Wanted: a wiper for the end of a small linear carriage, to keep light dust out and oil in. Heights are from the bed, widths from the rail's centre, depths outward from the plastic cap that it lies on.

- Rail: 24 × 8.5 mm, with 0.4 mm chamfers along its top edges. Side grooves fit 2.381 mm balls centred at ±12.2 mm, 6.5 mm high; a slot 0.85 mm high continues each groove in to 9.9 mm. Wipe top, sides, grooves and slots.
- Backing: a 0.6 mm steel plate, 38.7 mm wide, 4.05 to 13.35 mm high, open 0.35 mm round the rail; bond to it.
- Cap: 39.5 mm wide at its widest, 3.65 to 13.75 mm high.
- M2 screw heads, 4 mm wide, at ±15 mm, 10.8 mm high, bear on the plate and reach 2.2 mm out. Stay behind them, as carriages may meet.
- Oil spout: 2.5 mm wide, 1.3 mm long, at centre, 11.2 mm high; guide a needle to it from above.
- Drag: under 1 N a seal.
- -10 to 80 °C; 200,000 a year.

Nitrile withstands the oil and stays flexible over this temperature range. It is pressed and cured directly on the plate, which must first be cleaned, roughened and coated with a bonding agent for nitrile: on bare steel the rubber would peel off.

The seal is 1.5 mm thick and its lip stands out another 0.6 mm. At 2.1 mm it stays 0.1 mm behind the screw heads, which meet first if carriages touch. The lip tapers from 0.75 mm at its root to 0.3 mm at its tip: thick enough to fill in the mould, slender enough to bend. It is drawn 0.15 mm into the rail. A tongue 0.4 mm thick fills each slot with 0.04 mm of squeeze a side. Drag has to be measured, since it depends on centring and oil.

Recesses of 4.3 mm let the screw heads bear on steel. A notch 2.3 mm wide and 0.6 mm deep runs from the top edge to the spout and leads the needle in.

The part in CadQuery (millimetres):

```python
"""End seal, lying flat: x across from the rail's centre, y up from the bed, z outward from the cap.

Names in _Y are widths, along x; names in _Z are heights, along y.
"""

import math

import cadquery as cq

RAIL_W = 24
RAIL_H = 8.5
RAIL_CHAMFER = 0.4
BALL_Z = 6.5
BALL_D, BALL_Y = 2.381, 12.2  # 3/32 inch balls, picked from grades of +-0.015 to suit the gauged rail and body, for zero preload
SLOT_W, SLOT_Y = 0.85, 9.9
BODY_W = 40
HEIGHT = 14
BODY_Z = 3.4
SCREW_Y, SCREW_Z = 15, 10.8
SCREW_HOLE = 2.2
SCREWS = [(-SCREW_Y, SCREW_Z), (SCREW_Y, SCREW_Z)]
CAP_INSET = 0.25
CAP_CHAMFER = 0.6
OIL_Z = 11.2
SEAL_T, HEAD_RECESS_D, NOTCH_W, NOTCH_DEPTH = 1.5, 4.3, 2.3, 0.6
LIP_H, LIP_ROOT, LIP_TIP = 0.6, 0.8, 0.3
LIP_BITE, TONGUE_BITE, TONGUE_T = 0.15, 0.04, 0.4  # drawn into the rail: the lip bends aside, and the thin tongue follows its slot
PLATE_T, PLATE_INSET, PLATE_GAP, SPOUT_HOLE = 0.6, 0.4, 0.35, 2.6


def end_outline(inset):
    """Outline of cap, plate and seal, set in from the body's ground faces."""
    return (
        cq.Sketch()
        .push([(0, (BODY_Z + HEIGHT) / 2)])
        .rect(BODY_W - 2 * inset, HEIGHT - BODY_Z - 2 * inset)
        .reset()
        .vertices()
        .chamfer(CAP_CHAMFER)
    )


def round_rail(gap, z):
    """The rail's outline without its raceways, a gap further out."""
    x, top = RAIL_W / 2 + gap, RAIL_H + gap
    c = RAIL_CHAMFER + gap / 2
    return (
        cq.Workplane("XY", origin=(0, 0, z))
        .polyline([(-x, 0), (x, 0), (x, top - c), (x - c, top), (c - x, top), (-x, top - c)])
        .close()
    )


def rail_window(gap, groove_gap, z):
    """Opening for the rail, with a nose into each raceway."""
    x, top = RAIL_W / 2 + gap, RAIL_H + gap
    c = RAIL_CHAMFER + gap / 2
    r = BALL_D / 2 - groove_gap
    h = math.sqrt(r**2 - (BALL_Y - x) ** 2)  # half the groove's mouth
    return (
        cq.Workplane("XY", origin=(0, 0, z))
        .moveTo(-x, 0)
        .lineTo(x, 0)
        .lineTo(x, BALL_Z - h)
        .threePointArc((BALL_Y - r, BALL_Z), (x, BALL_Z + h))
        .lineTo(x, top - c)
        .lineTo(x - c, top)
        .lineTo(c - x, top)
        .lineTo(-x, top - c)
        .lineTo(-x, BALL_Z + h)
        .threePointArc((r - BALL_Y, BALL_Z), (-x, BALL_Z - h))
        .close()
    )


def make_seal_plate():
    """Steel backing in the seal, on which the screw heads bear"""
    return (
        cq.Workplane("XY")
        .placeSketch(end_outline(CAP_INSET + PLATE_INSET))
        .extrude(PLATE_T)
        .cut(rail_window(PLATE_GAP, PLATE_GAP, 0).extrude(PLATE_T))
        .cut(cq.Workplane("XY").center(0, OIL_Z).circle(SPOUT_HOLE / 2).extrude(PLATE_T))
        .cut(cq.Workplane("XY").pushPoints(SCREWS).circle(SCREW_HOLE / 2).extrude(PLATE_T))
    )


def seal_opening():
    """The rail's way through the seal: straight through the plate, then narrowing to the lip, which bites on the rail."""
    throat = rail_window(PLATE_GAP, PLATE_GAP, PLATE_T)
    mouth = rail_window(-LIP_BITE, -LIP_BITE, SEAL_T + LIP_H)
    funnel = cq.Workplane(obj=cq.Solid.makeLoft([throat.val(), mouth.val()]))
    # A tongue of the lip shuts the slot in each of the rail's grooves
    tongues = (
        cq.Workplane("XY", origin=(0, 0, SEAL_T + LIP_H))
        .pushPoints([(-BALL_Y, BALL_Z), (BALL_Y, BALL_Z)])
        .slot2D(2 * (BALL_Y - SLOT_Y + TONGUE_BITE), SLOT_W + 2 * TONGUE_BITE)
        .extrude(-TONGUE_T)
    )
    return funnel.union(throat.extrude(-PLATE_T)).cut(tongues)


outline = end_outline(CAP_INSET)

# The lip stands out from the face
lip_root = round_rail(LIP_ROOT, SEAL_T)
lip_tip = round_rail(LIP_TIP - LIP_BITE, SEAL_T + LIP_H)
lip = cq.Workplane(obj=cq.Solid.makeLoft([lip_root.val(), lip_tip.val()])).intersect(
    cq.Workplane("XY").placeSketch(outline).extrude(SEAL_T + LIP_H)
)

seal = (
    cq.Workplane("XY")
    .placeSketch(outline)
    .extrude(SEAL_T)
    .union(lip)
    .cut(seal_opening())
    .cut(make_seal_plate())
)
seal = (
    seal.copyWorkplane(cq.Workplane("XY", origin=(0, 0, SEAL_T)))
    .pushPoints(SCREWS)
    .cboreHole(SCREW_HOLE, HEAD_RECESS_D, SEAL_T - PLATE_T)
)

# A notch leads the oiling needle to the cap's spout
seal = (
    seal.copyWorkplane(cq.Workplane("XY", origin=(0, 0, SEAL_T)))
    .pushPoints([(0, OIL_Z)])
    .hole(SPOUT_HOLE)
)
notch = (
    cq.Workplane("XY")
    .box(NOTCH_W, HEIGHT - OIL_Z, NOTCH_DEPTH, centered=(True, False, False))
    .translate((0, OIL_Z, SEAL_T - NOTCH_DEPTH))
)

result = seal.cut(notch)
```
